The navigation laser stands on a post behind the truck's rear bulkhead. The post's seat is a 12 mm plate that sticks out 325 mm from the bulkhead and is 270 mm wide. Two supports under it are wanted; design one that serves for both. Measure back from the bulkhead and down from the seat's underside.

The post is centred 200 mm back. Its bolts are 102 and 298 mm back, 98 mm either side of the middle. Post, laser and lamps weigh 33 kg. Allow for a person pushing with 500 N at the post's top, 1,176 mm above the seat's underside.

Cables leave through a bulkhead window, 180 mm wide and centred, 24 to 104 mm down. The inverters' mounting plate starts 124 mm down. 120 a year, indoors.

The push matters more than the weight: 500 N at 1,176 mm gives 588 N m, and 33 kg at 200 mm adds 65. Each support takes half, about 326 N m at the bulkhead.

A flat 10 mm S235 gusset, laser-cut and welded on edge, is deep where that moment is largest. It is 110 mm deep at the bulkhead, which gives 16 MPa and stays 14 mm above the inverters' plate. From there it tapers to 25 mm at its rear end, 310 mm back. At the forward post bolts it is still 82 mm deep and sees about 28 MPa. A sideways push would put up to 510 N m on one gusset, or 25 MPa at the bulkhead.

At 10 mm thick, it fits beside the cable window and outside the post bolts. The blunt rear end leaves an edge that can be welded, 15 mm short of the seat's edge.

The part in CadQuery (millimetres):

```python
"""Post gusset."""

import cadquery as cq

SEAT_REAR = -325
GUSSET_T = 10

result = (
    cq.Workplane("YZ")
    .polyline([(0, 0), (SEAT_REAR + 15, 0), (SEAT_REAR + 15, -25), (0, -110)])
    .close()
    .extrude(GUSSET_T)
)
```
